In a bench holder for spectacles, this horizontal beam carries a nose support at the middle of its front and two temple posts on top. The posts must be set anywhere from 58 to 73 mm either side of the middle, for frames 120 to 150 mm wide; each has a foot 42 mm long, held by two M4 screws 32 mm apart along the beam. A slider carries the beam from behind, with two M4 screws 12 mm either side of the middle and 10 mm above a ledge that the beam rests on, and the nose support has one M4 screw at the same height. The spectacles weigh up to 100 g, the ends lie open to the hand, and one beam goes into each of 10 holders a year.

Three faces need M4 fixings, and on top these must slide. Standard 20 x 20 profile with a 6 mm slot in every face gives all of that with no machining but two saw cuts. A solid bar would need long milled slots for the posts.

The 20 mm section puts the side slots 10 mm above the ledge, where the slider's and nose support's screws are. Slot nuts go in from the open ends.

Length follows from the widest frame. A post at 73 mm with half its 42 mm foot reaches 94 mm, so the beam must be at least 188 mm long. I saw it to 192.

The load is 1 N, so strength decides nothing. The section is about 170 mm², which makes the bar 88 g. Because the ends are in reach of the hand, I saw bare 6063 profile, tumble it to take off the burrs, and anodise it afterwards.

The part in CadQuery (millimetres):

```python
"""Crossbar, drawn on end: its length runs along z, with the origin at its middle. All four sides are alike."""

import cadquery as cq

BAR = 20
BAR_L = 192
BAR_SLOT, BAR_LIP, BAR_CORE = 6.2, 1.6, 4.2  # profile 20 x 20, slot 6
size = BAR
length = BAR_L
slot = BAR_SLOT
lip = BAR_LIP
core = BAR_CORE
room = 11
shoulder = 3.6
depth = 6.2

face, floor = size / 2, room / 2 - (depth - shoulder)
half = [(slot / 2, face), (slot / 2, face - lip), (room / 2, face - lip), (room / 2, face - shoulder), (floor, face - depth)]

rail = (
    cq.Workplane("XY")
    .box(size, size, length)
    .edges("|Z")
    .fillet(size / 15)
    .faces(">Z")
    .workplane()
    .hole(core)
)

groove = (
    cq.Workplane("XY")
    .polyline([(-x, y) for x, y in half] + half[::-1])
    .close()
    .extrude(length / 2, both=True)
)
for angle in (0, 90, 180, 270):
    rail = rail.cut(groove.rotate((0, 0, 0), (0, 0, 1), angle))

result = rail
```
